A robot's wrist tilts in a fork and carries the motor and gear that turn the tool. This part is its housing. Datum: the tilt axis and the middle plane; x points to the tool.

- Fork: pads 32 mm either side, end wall 54 mm behind the axis.
- Tilt gear, right: output 60 mm across, its face 24 mm from the middle; six M3 on 54 mm, at 70°, 90°, 110°, 250°, 270° and 290° from x.
- Bearing, left: 42 mm outside, 7 mm wide.
- Tool motor from the front: 38 mm body, 48 mm flange, 72 mm long. Its leads leave by a boss 3.8 mm high on the left.
- Tool gear: flange 62 mm, six M3 on 54 mm, seated at x = 49.
- A 3.2 mm gauge key marks zero, 43 mm above the axis at the left face.
- An M4 earth screw.
- Load: 37 N m peak; 10 kg at x = 80.
- 60 a year.

The tool motor lies across the tilt axis, so the housing is a short drum with a nose, hollow both ways. One core forms that inside, which makes it a sand casting in A356, treated to T6 and milled from three sides. One set-up finishes the gear and bearing seats, so that they line up.

The drum is 61 mm wide, 1.5 mm clear of each fork pad, and 50 mm in radius, 4 mm clear of the end wall. The nose is 62 mm, like the gear it carries.

The motor's chamber is 41 mm across and runs back to x = -34, so 11 mm stays free behind the motor for wiring. A 12 mm groove along its left side lets the lead boss slide in.

The tilt gear's screws pass above and below that chamber. They go in from the left, through wells sunk to the middle plane, so a 30 mm screw reaches the gear. A slot in the left rim takes the gauge key.

The part in CadQuery (millimetres):

```python
"""Wrist body."""

import cadquery as cq

A5_GEAR_OUT_D = 60
A5_GEAR_OUT_PCD = 54
A5_GEAR_OUT_ANGLES = (70, 90, 110, 250, 270, 290)
A5_GEAR_OUT_L = 13
A6_GEAR_PCD = 54
A6_GEAR_COUNT = 6
A6_MOTOR_W = 38
A6_MOTOR_D = 48
A5_BEARING = (30, 42, 7)
TINE_SEAT = 37
WRIST_HALF = 30.5
WRIST_R = 50
WRIST_NOSE_D = 62
WRIST_NOSE_X = 49
LEAD_GROOVE_D = 12
WRIST_FLOOR_X = -34
A5_OUT = TINE_SEAT - A5_GEAR_OUT_L
PITCH = {3: 0.5, 4: 0.7}
LEAD_IN = 0.5
A5_BEARING_PRESS = 0.02
SEAT_PLAY = 0.06  # on the bore, where the pilot belongs to a bought unit
MARK_W = 3.2
MARK_L = 5
A5_MARK_R = 43

RIGHT = cq.Workplane(cq.Plane((0, -WRIST_HALF, 0), (1, 0, 0), (0, -1, 0)))
LEFT = cq.Workplane(cq.Plane((0, WRIST_HALF, 0), (1, 0, 0), (0, 1, 0)))
NOSE = cq.Workplane("YZ", origin=(WRIST_NOSE_X, 0, 0))
FLOOR = cq.Workplane("YZ", origin=(WRIST_FLOOR_X, 0, 0))


def spun(profile):
    """A profile of (radius, height), revolved about the face's normal."""
    return cq.Workplane("XZ").polyline(profile).close().revolve(360, (0, 0, 0), (0, 1, 0)).val()


def bore(d, depth):
    r = d / 2
    return spun([(0, 0), (0, -depth), (r, -depth), (r, -LEAD_IN), (r + LEAD_IN, 0)])


def tapped(m, thread):
    r = round(m - PITCH[m] + 0.01, 1) / 2
    depth = thread + 3 * PITCH[m]
    return spun([(0, 0), (m / 2, 0), (m / 2, -thread), (r, -thread), (r, -depth), (0, -depth - 0.6 * r)])


wrist_pilot = bore(A5_GEAR_OUT_D + SEAT_PLAY, WRIST_HALF - A5_OUT)
a5_bearing_seat = bore(A5_BEARING[1] - A5_BEARING_PRESS, A5_BEARING[2])
a6_pilot = bore(A6_MOTOR_D + SEAT_PLAY, 6)
a6_tap = tapped(3, 7)
wrist_earth_tap = tapped(4, 8)

wrist_skin = (
    cq.Workplane("XY")
    .moveTo(0, -34)
    .lineTo(6 - WRIST_R, -34)
    .threePointArc((-WRIST_R, 0), (6 - WRIST_R, 34))
    .lineTo(0, 34)
    .close()
    .revolve(360, (0, 0, 0), (0, 1, 0))
    .union(cq.Workplane("YZ").circle(WRIST_NOSE_D / 2).extrude(WRIST_NOSE_X))
    .intersect(
        cq.Workplane("XY")
        .box(60 + WRIST_NOSE_X, 2 * WRIST_HALF, 120, centered=(False, True, True))
        .translate((-60, 0, 0))
    )
)

wrist_room = (
    FLOOR.circle((A6_MOTOR_W + 3) / 2)
    .extrude(WRIST_NOSE_X - WRIST_FLOOR_X)
    .union(
        cq.Workplane("YZ", origin=(WRIST_FLOOR_X, 0, 0))
        .center(A6_MOTOR_W / 2 + 1, 0)
        .circle(LEAD_GROOVE_D / 2)
        .extrude(WRIST_NOSE_X - WRIST_FLOOR_X)
    )
    .union(cq.Workplane("XZ").circle((A5_BEARING[1] - 5) / 2).extrude(WRIST_HALF, both=True))
)

wrist = wrist_skin.cut(wrist_room)

# bores
wrist = wrist.copyWorkplane(RIGHT).pushPoints([(0, 0)]).cutEach(lambda loc: wrist_pilot.moved(loc), True)
wrist = wrist.copyWorkplane(LEFT).pushPoints([(0, 0)]).cutEach(lambda loc: a5_bearing_seat.moved(loc), True)
wrist = wrist.copyWorkplane(NOSE).pushPoints([(0, 0)]).cutEach(lambda loc: a6_pilot.moved(loc), True)

# round-ended mark, open at the rim
wrist_mark = (
    cq.Workplane("XZ", origin=(0, WRIST_HALF, 0))
    .center(0, A5_MARK_R + MARK_W / 2 + MARK_L / 2)
    .slot2D(MARK_L + MARK_W, MARK_W, 90)
    .extrude(4)
)
wrist = wrist.cut(wrist_mark)

# output screws, heads sunk from the bearing side
for angle in A5_GEAR_OUT_ANGLES:
    wrist = (
        wrist.copyWorkplane(LEFT)
        .polarArray(A5_GEAR_OUT_PCD / 2, angle, 360, 1)
        .cboreHole(3.4, 6, WRIST_HALF + A5_OUT - 24, WRIST_HALF + A5_OUT)
    )

# taps
wrist = (
    wrist.copyWorkplane(NOSE)
    .polarArray(A6_GEAR_PCD / 2, 180 / A6_GEAR_COUNT, 360, A6_GEAR_COUNT)
    .cutEach(lambda loc: a6_tap.moved(loc), True)
)
wrist = wrist.copyWorkplane(FLOOR).pushPoints([(0, 0)]).cutEach(lambda loc: wrist_earth_tap.moved(loc), True)

result = wrist
```
